Each of three small sliders carries a magnet along a track, and the coils below also lift it, with up to 0.4 N. This part is the ceiling that the slider's wings then rub on.

Measure along the track from the mechanism's centre, and across from the track's axis.

- The wings are 13.2 mm wide and 11.1 mm long. They sweep from 12.1 to 33.4 mm.
- Above the wings the slider is 11.1 mm wide. It and its link pass up through the part, and need a way clear from 11.1 to 33.7 mm.
- The rail below has a slot 13.5 mm wide from 12.1 to 33.7 mm, which runs on inward to 11.1 mm at a width of 11.7 mm. The rail above has one 11.7 mm wide, from 11.1 to 33.7 mm. They lie 0.15 mm apart, with the part between them. A spacing sheet, glued to both rails, will be cut to fit round the part.
- Sensors limit the room to 9.1 to 36.1 mm along and 8.9 mm to either side.

Friction takes directly from the force at the user's fingers. It runs dry, indoors. 300 a year.

Low dry friction comes first, so this is PTFE, laser-cut from 0.15 mm film to fill the space between the rails.

The part is a closed frame, 24.6 x 15.5 mm outside. Its slot is 11.7 mm wide, flush with that of the rail above, and leaves 0.3 mm on each side of the slider's body. Each wing then has 0.75 mm under the liner. At 0.4 N the pressure is 0.4 / (2 × 0.75 × 11.1) = 0.024 MPa, which is very little even for PTFE.

PTFE is hard to glue, so the spacing sheet round the frame keeps it in place. The frame laps 1 mm onto the lower rail at both sides and both ends, and the rail above shuts it in. The closed ends keep the two thin side strips in line.

The model, in OpenSCAD:

```openscad
// Rail liner. The ceiling that the wings run on when coils or link lift the slider: PTFE, shut in between side rail and top rail.

$fn = 96;

SKIN = 0.2;
CORE = 0.075;  // between the skins: the film, with sheet adhesive on each side
BOND = 0.025;  // under a laminate; on the other sheets the dry adhesive is cut with them and counts with their thickness
LAMINATE = 2 * SKIN + CORE;
SOLE = 0.3;
SHOE = 0.05;
RUN = 0.3;
BOTTOM_T = 0.1;
BOARD_T = 0.5;
TAPE = 0.05;
COIL_COVER_T = 0.05;
RAIL_LINER_T = 0.15;
Z_BOARD = BOTTOM_T + TAPE;  // the board lies against the coil cover, so that its tolerance goes into the pliant sheet below and leaves the tracks flat
Z_COIL_COVER = Z_BOARD + BOARD_T;
Z_FLOOR = Z_COIL_COVER + COIL_COVER_T;
HUB_R = 6;  // shoulders and wrists, from the centre
CRANK_L = 7.2;
LINK_L = 8.7;  // the link stands at 67 degrees at most, so the slider jams only above a friction of 0.4; its liners give 0.1
ARM_ANGLE_MAX = 75;
FOOT_GAP = 0.8;
DRIVE_W = 11.1;
SLIDER_L = 11.5;
MAGNET_T = 1.5;
WING_W = 13.2;
TRACK_W = DRIVE_W + 2 * RUN;
BLOCK = SHOE + MAGNET_T;  // the folded arms lie on the sliders' magnets
Z_DRIVE = Z_FLOOR + SHOE + SOLE + BOND + LAMINATE / 2;
Z_SHOULDER = Z_FLOOR + BLOCK + BOND + LAMINATE / 2;
DROP = LAMINATE + BOND;  // from the arm to its drive plate

// The radius of the link's foot at this angle of the lower arm. Folded, the link still slopes, so the slider never turns back.
function foot_r(arm_angle) =
    let (
        c = cos(arm_angle),
        s = sin(arm_angle),
        slope = asin((Z_SHOULDER + CRANK_L * s - DROP * c - Z_DRIVE) / LINK_L)
    )
    HUB_R + CRANK_L * c + DROP * s + LINK_L * cos(slope);

FOOT_R_IN = foot_r(ARM_ANGLE_MAX);
FOOT_R_FLAT = foot_r(0);
TRACK_FROM = FOOT_R_IN + FOOT_GAP / 2;
TRACK_TO = FOOT_R_FLAT + SLIDER_L + RUN;  // the outer end stays clear, so that the arm can lie flat
SLOT_FROM = TRACK_FROM - 1;  // the slot runs on inward, for the link's foot
RAIL_LINER_LAP = 1;  // on the side rail
RAIL_LINER_FROM = SLOT_FROM - RAIL_LINER_LAP;
RAIL_LINER_TO = TRACK_TO + RAIL_LINER_LAP;
RAIL_LINER_W = WING_W + RUN + 2 * RAIL_LINER_LAP;

// A plate's outline along the track, with the mechanism's centre at x = 0 and the track's axis at y = 0.
module outline(start, end, width) {
    translate([start, -width / 2])
        square([end - start, width]);
}

linear_extrude(height = RAIL_LINER_T)
    difference() {
        outline(RAIL_LINER_FROM, RAIL_LINER_TO, RAIL_LINER_W);
        outline(SLOT_FROM, TRACK_TO, TRACK_W);
    }
```
